The main body of an air-driven magnetic gripper (1,000 a year, 7 bar, proof 10.5 bar) guides a piston whose 25 mm seal runs from 13 to 32 mm above the rear end; grip air enters behind it, throttled, and release air ahead of it. Measured from that end, a DIN 472 22 x 1 circlip at 1.5 mm retains a 21.92 mm plug and a 21.84 mm latch disc with its front at 10.5 mm, while a 25.9 mm damper starts at 51.1 mm, a 25.92 mm pole with O-ring at 53.1 mm and the pole's flange at 57.2 mm. A 40 mm square front block with a 28 mm bore joins at 44.5 mm by four M4 screws on a 28 mm square; M4 bracket screws enter 6 mm, 12 mm apart at 7.5 mm, M5 ports lie opposite at 7.5 and 40 mm, and 4 mm switches must fit lengthwise on either of the other sides. A 3 x 8 mm dowel, pressed 4 mm into the joint face, lines up the slots of the two blocks: seen from the front with the ports uppermost, it stands 16 mm above the axis and 7 mm to the left, and the ports lie 6 mm to the right.

Switch slots along two sides and flats on the others call for a constant section, so I extrude 6063-T6 with the C-slots in it. The bar is sawn, turned from both ends and milled. Hard anodising gives the seal a wearing surface; the bore is cut to 25.04 mm to leave room for the coat.

A 21 mm land stops the latch disc. At the front, a 27.92 mm spigot, 12.5 mm long, centres the other block and ends 0.2 mm short of the pole's flange. Its wall is 0.96 mm; at proof pressure the hoop stress is 1.05 x 13 / 0.96 = 14 MPa.

The release port opens into a ring recess, 28 mm across and 1.5 mm wide. Cones of about 18 degrees on both sides let the seal pass during assembly without being cut. The grip port continues as a 1.2 mm hole, which is the throttle. The bracket threads are blind and stay clear of the rear seat.

The model, in CadQuery:

```python
"""Cylinder tube."""

import math
import cadquery as cq

LEAD_IN, THREAD_MOUTH = 0.3, 0.15
PLAY = 0.08  # pilots and seats, off the shaft; the coats take up to half of it
END_PLAY = 0.2  # for what is trapped between two shoulders
DRILL_POINT = 140
BODY = 40
BAND_WIDTH, BAND_HEIGHT, BAND_RADIUS = 20.5, 0.5, 0.5
CORNER_CHAMFER, CORNER_RADIUS = 2.3, 1
SLOT_PITCH, SLOT_MOUTH, SLOT_LIP_RADIUS = 10, 3.4, 0.4
SLOT_D, SLOT_AXIS_DEPTH = 4.3, 2.5  # C-slot for 4 mm round cylinder switches
END_EDGE, SEAM_EDGE = 0.3, 0.15
TUBE_LENGTH = 44.5
ENTRY_WIDTH, ENTRY_LENGTH, ENTRY_DEPTH = 4.8, 16.5, 4.8
M4, M4_PITCH, M4_CLEAR = 4, 0.7, 4.5
MOUNT_PITCH, MOUNT_FROM_END = 12, 7.5
MOUNT_THREAD, MOUNT_DRILLED = 7.7, 8.8  # the tube's pair is blind, behind the bore and clear of the rear seat
BORE, COAT_ROOM = 25, 0.04  # H8 once it is hard anodised
CUT_BORE = BORE + COAT_ROOM
SEAT_D, REAR_SEAT_D, LAND_D, BORE_END_Z = 26, 22, 21, 11.5
SPIGOT_D = 28
SPIGOT_LENGTH = 12.5
SEAL_LEAD = (1, 0.3)  # length and depth of the cone that an O-ring enters by
BORE_LEAD = 1.5  # length of the 18 degree cones inside; each starts wider than the seal that passes it
RECESS_D, RECESS_WIDTH = 28, 1.5
CLIP_GROOVE_D, CLIP_GROOVE_WIDTH, CLIP_Z, CLIP_THICK = 23, 1.1, 1.5, 1  # DIN 472, 22 x 1
TIE_PITCH = 28
TIE_SINK_D = 8
TIE_SINK_DEPTH = 7
DOWEL_D = 3
DOWEL_AT = (-7, 16)
DOWEL_PILOT_D, DOWEL_REAMED, DOWEL_DRILLED = 2.85, 4.5, 5.5
REAM_STEP = 0.03  # the reamer is under size, for the pressed dowel
M5, M5_PITCH = 5, 0.8
PORT_X, GRIP_PORT_Z, RELEASE_PORT_Z = 6, 7.5, 40
PORT_THREAD, PORT_DRILLED = 6, 7.2
ORIFICE_D, ORIFICE_DEPTH = 1.2, 11.5  # it throttles the grip stroke, so that the front damper stops the piston before it strikes the pole
RECESS_Z = RELEASE_PORT_Z - RECESS_WIDTH / 2  # the release port opens straight into the ring recess
PLUG_LENGTH = 4.5
PLUG_BOSS_HEIGHT = 1.5
LATCH_THICK = 2
LATCH_BOSS_HEIGHT = 4.5
DAMPER_THICK = 2
DAMPER_PROUD = 0.6
PLUG_Z = CLIP_Z + CLIP_THICK
LATCH_Z = PLUG_Z + PLUG_LENGTH + PLUG_BOSS_HEIGHT
REAR_STEP_Z = LATCH_Z + LATCH_THICK + END_PLAY
REAR_DAMPER_Z = LATCH_Z + LATCH_THICK + LATCH_BOSS_HEIGHT + DAMPER_PROUD - DAMPER_THICK
STROKE = 16
HOLDER_LENGTH = 5
HOLDER_RECESS_DEPTH = 3.5
YOKE_LENGTH = 34
NOSE_LENGTH = 16
PISTON_Z = REAR_DAMPER_Z + DAMPER_THICK - HOLDER_RECESS_DEPTH
YOKE_Z = PISTON_Z + HOLDER_LENGTH
FRONT_STEP_Z = YOKE_Z + YOKE_LENGTH - NOSE_LENGTH + STROKE


def profile_outline():
    """Corners (x, y, radius) of the profile, anticlockwise: a raised band on each side, and chamfered corners."""
    top, shoulder, band = BODY / 2, BODY / 2 - BAND_HEIGHT, BAND_WIDTH / 2
    half = [(top, band, BAND_RADIUS), (shoulder, band + BAND_HEIGHT, BAND_RADIUS), (shoulder, shoulder - CORNER_CHAMFER, CORNER_RADIUS)]
    side = [(x, -y, r) for x, y, r in reversed(half)] + half
    corners = []
    for _ in range(4):
        corners += side
        side = [(-y, x, r) for x, y, r in side]
    return corners


def profile_sketch():
    points = [(x, y) for x, y, _ in profile_outline()]
    sketch = cq.Sketch().polygon(points + points[:1])
    for x, y, radius in profile_outline():
        sketch = sketch.vertices(cq.selectors.NearestToPointSelector((x, y, 0))).fillet(radius).reset()
    return sketch


def sensor_slot():
    """A sensor slot that opens towards +x; its lips are rounded on the inside."""
    return (
        cq.Workplane("XY")
        .circle(SLOT_D / 2)
        .extrude(TUBE_LENGTH)
        .union(cq.Workplane("XY").box(SLOT_D, SLOT_MOUTH, TUBE_LENGTH, centered=(False, True, False)))
        .edges("|Z")
        .filter(lambda e: 0 < e.Center().x < SLOT_AXIS_DEPTH)
        .fillet(SLOT_LIP_RADIUS)
    )


def round_piece(*corners):
    """A round piece about the z axis, from the corners (diameter, z) of half its section."""
    return (
        cq.Workplane("XZ")
        .polyline([(d / 2, z) for d, z in corners])
        .close()
        .revolve(360, (0, 0, 0), (0, 1, 0))
    )


def point_length(d):
    return d / 2 / math.tan(math.radians(DRILL_POINT / 2))


def blind_hole(d, depth, drill=None, drilled=None, mouth=0.0):
    """A hole that runs down from the origin: tapped or reamed to d over depth, drilled on to its point, chamfered at the mouth."""
    drill, drilled = drill or d, drilled or depth
    corners = [(0, 0), (d + 2 * mouth, 0), (d, -mouth), (d, -depth), (drill, -depth), (drill, -drilled), (0, -drilled - point_length(drill))]
    return round_piece(*dict.fromkeys(corners)).val()


def mounting_places(z):
    return [cq.Location(cq.Plane((side * MOUNT_PITCH / 2, -BODY / 2, z), (1, 0, 0), (0, -1, 0))) for side in (-1, 1)]


def port_place(z):
    return cq.Location(cq.Plane((PORT_X, BODY / 2, z), (1, 0, 0), (0, 1, 0)))


def tie_places():
    return [(x * TIE_PITCH / 2, y * TIE_PITCH / 2) for x, y in ((1, 1), (-1, 1), (-1, -1), (1, -1))]


top = TUBE_LENGTH + SPIGOT_LENGTH
lead, flare = SEAL_LEAD
tube = (
    cq.Workplane("XY")
    .placeSketch(profile_sketch())
    .extrude(TUBE_LENGTH)
    .faces("<Z").edges().chamfer(END_EDGE)
    .faces(">Z").edges().chamfer(SEAM_EDGE)
)

# The four sensor slots
slot = sensor_slot()
for angle in (0, 180):
    for y in (-SLOT_PITCH / 2, SLOT_PITCH / 2):
        tube = tube.cut(slot.translate((BODY / 2 - SLOT_AXIS_DEPTH, y, 0)).rotate((0, 0, 0), (0, 0, 1), angle))

spigot = (
    cq.Workplane("XY", origin=(0, 0, TUBE_LENGTH))
    .circle((SPIGOT_D - PLAY) / 2)
    .extrude(SPIGOT_LENGTH)
    .faces(">Z").edges().chamfer(LEAD_IN)
)
tube = tube.union(spigot)

# Circlip groove with its lead-in, rear seat, land, bore, ring recess between two cones, lead-in of the bore, front seat
tube = tube.cut(round_piece(
    (0, 0), (REAR_SEAT_D + 2 * flare, 0), (REAR_SEAT_D, lead), (REAR_SEAT_D, CLIP_Z), (CLIP_GROOVE_D, CLIP_Z),
    (CLIP_GROOVE_D, CLIP_Z + CLIP_GROOVE_WIDTH), (REAR_SEAT_D, CLIP_Z + CLIP_GROOVE_WIDTH + BORE_LEAD),
    (REAR_SEAT_D, REAR_STEP_Z), (LAND_D, REAR_STEP_Z), (LAND_D, BORE_END_Z), (CUT_BORE, BORE_END_Z),
    (CUT_BORE, RECESS_Z - BORE_LEAD), (SEAT_D, RECESS_Z), (RECESS_D, RECESS_Z),
    (RECESS_D, RECESS_Z + RECESS_WIDTH), (SEAT_D, RECESS_Z + RECESS_WIDTH), (CUT_BORE, RECESS_Z + RECESS_WIDTH + BORE_LEAD),
    (CUT_BORE, FRONT_STEP_Z - BORE_LEAD), (SEAT_D, FRONT_STEP_Z),
    (SEAT_D, top - lead), (SEAT_D + 2 * flare, top), (0, top)))

# Widened slot entries
for side in (-1, 1):
    tube = tube.cut(
        cq.Workplane("YZ", origin=(side * BODY / 2, 0, 0))
        .pushPoints([(-SLOT_PITCH / 2, 0), (SLOT_PITCH / 2, 0)])
        .slot2D(2 * ENTRY_LENGTH, ENTRY_WIDTH, 90)
        .extrude(-side * ENTRY_DEPTH)
    )

tube = tube.cut(cq.Workplane("XY").pushPoints(tie_places()).circle(M4_CLEAR / 2).extrude(TUBE_LENGTH))
tube = tube.cut(cq.Workplane("XY").pushPoints(tie_places()).circle(TIE_SINK_D / 2).extrude(TIE_SINK_DEPTH))

for place in mounting_places(MOUNT_FROM_END):
    tube = tube.cut(blind_hole(M4, MOUNT_THREAD, M4 - M4_PITCH, MOUNT_DRILLED, THREAD_MOUTH).moved(place))
for place in (port_place(GRIP_PORT_Z), port_place(RELEASE_PORT_Z)):
    tube = tube.cut(blind_hole(M5, PORT_THREAD, M5 - M5_PITCH, PORT_DRILLED, THREAD_MOUTH).moved(place))
tube = tube.cut(blind_hole(ORIFICE_D, ORIFICE_DEPTH).moved(port_place(GRIP_PORT_Z)))
tube = tube.cut(
    blind_hole(DOWEL_D - REAM_STEP, DOWEL_REAMED, DOWEL_PILOT_D, DOWEL_DRILLED, LEAD_IN)
    .moved(cq.Location((*DOWEL_AT, TUBE_LENGTH)))
)

result = tube
```
